Between a vacuum pump's valve plate and its head, two chambers must be sealed from the room and from each other.

- Groove in the valve plate: 2.6 mm wide and 1.5 mm deep. Its centreline is a 73 mm square with 23 mm corner radii, and a straight branch crosses the middle from side to side.
- The head is flat over the groove. Four screws draw it metal to metal on the plate.
- One chamber is at atmosphere, the other as low as 95 kPa below it.
- The joint may reach about 80 °C; a cold start is at -5 °C.
- Clean air only, no oil.
- The seal is laid in by hand, from above, and renewed at service. It must not be possible to leave out the branch.
- 40,000 a year.

Two loose rings would need two grooves side by side in the middle. A single moulded loop with a bar across it seals both chambers, and the bar can't be forgotten. Silicone keeps its spring from -5 to 80 °C and meets no oil here. It is compression-moulded, with the flash line halfway up, away from both sealing faces.

The section is 1.6 mm wide and 2 mm high. The head presses it to the groove's 1.5 mm, a squeeze of 25%. Rubber doesn't shrink in volume, so it needs room to bulge: 3.2 mm² of seal lies in 3.9 mm² of groove, 82% full. That leaves 0.5 mm on each side before squeezing, which also makes it easy to lay in.

The loop follows the groove's centreline, and both faces are flat, so the seal can go in either way up.

The part in build123d (millimetres):

```python
"""Head seal."""

from build123d import *

SEAL_SPAN = 73
SEAL_CORNER = 23
SEAL_W = 1.6
SEAL_H = 2
CUT = Mode.SUBTRACT


def seal_outline(width):
    """A loop with a bar across it, between inlet and outlet."""
    with BuildSketch() as loop:
        RectangleRounded(SEAL_SPAN + width, SEAL_SPAN + width, SEAL_CORNER + width / 2)
        RectangleRounded(SEAL_SPAN - width, SEAL_SPAN - width, SEAL_CORNER - width / 2, mode=CUT)
        Rectangle(SEAL_SPAN, width)
    return loop.sketch


with BuildPart() as seal:
    extrude(seal_outline(SEAL_W), SEAL_H)

result = seal.part
```
